We need a spacer that keeps the two long noses of a small car's frame parallel. The noses are plates 2.5 mm thick with their inner faces 18.8 mm apart. Each has a horizontal slot, 6.2 mm long and 2.7 high, centred 26.3 mm ahead of the drive shaft and level with it.

Along the car there is room between the gearbox's lug, which ends 16.4 mm ahead of the shaft, and a 2 mm rod centred 36.5 mm ahead. The plates are closed onto the piece from both sides and clamped elsewhere. Take a child's grip as 50 N squeezing the noses together. Indoor use; 20,000 a year.

The plates already hold the piece captive, so it needs no fastener, only tabs and shoulders. I laser cut it from 2.5 mm plywood, which fits the 2.7 mm slots.

The body is 18.8 mm long between the plates and 11 mm wide. A tab 6 mm wide at each end runs 2.5 mm into its slot and finishes flush with the plate's outer face, so nothing sticks out.

The shoulders beside each tab set the spacing. Together they are 5 mm wide, of which 4.8 mm bears on the plate beside the 6.2 mm slot, so a 50 N squeeze presses them with 50/(4.8 × 2.5) = 4.2 MPa, which plywood stands. At 11 mm wide the piece stays 4.4 mm from the gearbox's lug and 3.7 mm from the rod.

The part in build123d (millimetres):

```python
"""Front cross piece: x across the car, y along it, z up.

The origin is the middle of the underside, 26.3 mm ahead of the drive shaft's axis and 1.25 mm below it.
"""

from build123d import *

PLY = 2.5
GAP = 18.8  # between the side plates: the thickness of the TT gearbox
FRONT_CROSS_W = 11
FRONT_TAB = 6
width = FRONT_CROSS_W
tab = FRONT_TAB

with BuildPart() as piece:
    with BuildSketch():
        Rectangle(GAP, width)
        Rectangle(GAP + 2 * PLY, tab)
    extrude(amount=PLY)

result = piece.part
```
